Design the lid that closes a cable trough for optical fibers. It is pressed on and pulled off by hand, and must not slide down an upright run.

Heights are measured down from the trough's two flat crests, on which the lid rests; half-widths are from the centre plane.

1. Each trough wall ends in an outward lip. Its tip is at 29.75 mm, 2.4 mm down, with a 45 degree lead-in above. Its underside falls inward at 50 degrees from the upright to a neck at 27.7 mm.
2. The trough's shoulders are 5.8 mm down.
3. Each wall springs inward at 16 N/mm per metre of length, and must stay held in by 0.5 mm.
4. Couplers allow 63.5 mm of width and 2 mm above the crests, within 0.5 mm.
5. Pushing on or pulling off 300 mm takes at most 60 N.
6. Length 1,000 mm, sawn anywhere on site.
7. Indoors, 0 to 60 C, UL 94 V-0, yellow throughout; the trough is rigid PVC.
8. 30,000 a year.

The lid has to grip wherever it is cut, so its hooks run the whole length. That makes it an extruded profile, with both hooks formed in one pass. Using the trough's rigid PVC lets the two grow alike with heat.

The web is 2 mm thick, the nominal height that the couplers leave. Two 2 mm skirts come down at the couplers' 63.5 mm width and end 5.5 mm below the crests, 0.3 mm above the shoulders' level, so that the web seats first.

Each skirt turns inward as a hook that reaches 1.5 mm under the held-in lip. Its upper face matches the lip's 50 degree slope, so a pull of about 45 N cams 300 mm free. The 45 degree bevel below lets it close with about 36 N.

With the walls held in by 0.5 mm, each lip is wedged between hook and web. At a friction coefficient of 0.3 that resists sliding with about 13 N when new, against the lid's own 2.1 N. PVC that is held bent relaxes, fastest near 60 C, and the lid slides once less than about a sixth of the walls' force is left. That is still untested: an upright length has to be aged at 60 C before the 0.5 mm is settled. Both edges are alike, so it fits either way round.

The model, in OpenSCAD:

```openscad
// Cover. A flat web whose two skirts hook inward under the trough's lips.
// The section is drawn upward from the skirts' feet, which puts the trough's crests at 5.5 mm.
// HEIGHT, CREST, SKIRT_FOOT and LIP_LEVEL are measured up from the trough's underside.

$fn = 96;

WIDTH = 63.5;
HEIGHT = 63.5;
LENGTH = 1000;
COVER_HEIGHT = 7.5;
COVER_WALL = 2;
COVER_RADIUS = 3.5;
SKIRT_RADIUS = 1;
NECK_INSET = 4.3;
LIP_WIDTH = 2.2;
LIP_RAMP = 2.4;  // height of the lip's lead-in
HOOK_RAMP = 1.6;  // height of the hook's lead-in
RAMP_ANGLE = 45;  // both lead-ins, from the upright
RETURN_ANGLE = 50;  // both holding faces, from the upright: a pull on the cover cams the walls in
TIP_RADIUS = 0.3;
ROOT_RADIUS = 0.5;
PRELOAD = 0.5;  // each hook holds its wall in by this much
SPLAY = PRELOAD / 2;
SIDE = WIDTH / 2;
CREST = HEIGHT - COVER_WALL;
SKIRT_FOOT = HEIGHT - COVER_HEIGHT;
SKIRT_IN = SIDE - COVER_WALL;
SHOULDER_OUT = SIDE + SPLAY;
NECK_OUT = SHOULDER_OUT - NECK_INSET;
RAMP_SLOPE = tan(RAMP_ANGLE);
RETURN_SLOPE = tan(RETURN_ANGLE);
LIP_TIP = NECK_OUT + LIP_WIDTH;
LIP_LEVEL = CREST - LIP_RAMP;
RELEASE_LIFT = LIP_LEVEL - SKIRT_FOOT - HOOK_RAMP;  // the tips of hook and lip pass each other
HOOK_TIP = LIP_TIP - PRELOAD - RELEASE_LIFT * RETURN_SLOPE;

function unit(v) = v / norm(v);

// The arc of radius r that rounds the corner at c, between its neighbours a and b.
function fillet(a, c, b, r) =
    let (
        u = unit(a - c),
        v = unit(b - c),
        angle = acos(u * v),
        centre = c + unit(u + v) * r / sin(angle / 2),
        from = c + u * r / tan(angle / 2) - centre,
        start = atan2(from.y, from.x),
        sweep = (u.x * v.y - u.y * v.x < 0 ? 1 : -1) * (180 - angle),
        steps = ceil($fn / 4)
    )
    [for (i = [0 : steps])
        centre + r * [cos(start + sweep * i / steps), sin(start + sweep * i / steps)]];

function xz(corner) = [corner[0], corner[1]];

function rounded(corners) =
    let (n = len(corners))
    [for (i = [0 : n - 1])
        let (c = corners[i])
        each c[2] > 0
            ? fillet(xz(corners[(i + n - 1) % n]), xz(c), xz(corners[(i + 1) % n]), c[2])
            : [xz(c)]];

// A length of a symmetric section, from the corners [x, z, radius] of its right half.
module profile(corners) {
    rotate([90, 0, 0])
        linear_extrude(height = LENGTH, center = true)
            union() {
                polygon(rounded(corners));
                mirror([1, 0]) polygon(rounded(corners));
            }
}

under = COVER_HEIGHT - COVER_WALL;

profile([
    [0, under, 0],
    [SKIRT_IN, under, COVER_RADIUS - COVER_WALL],  // web
    [SKIRT_IN, HOOK_RAMP + (SKIRT_IN - HOOK_TIP) / RETURN_SLOPE, ROOT_RADIUS],  // room for the lip
    [HOOK_TIP, HOOK_RAMP, TIP_RADIUS],  // hook's holding face
    [HOOK_TIP + HOOK_RAMP * RAMP_SLOPE, 0, TIP_RADIUS],  // lead-in
    [SIDE, 0, SKIRT_RADIUS],
    [SIDE, COVER_HEIGHT, COVER_RADIUS],  // skirt
    [0, COVER_HEIGHT, 0],
]);
```
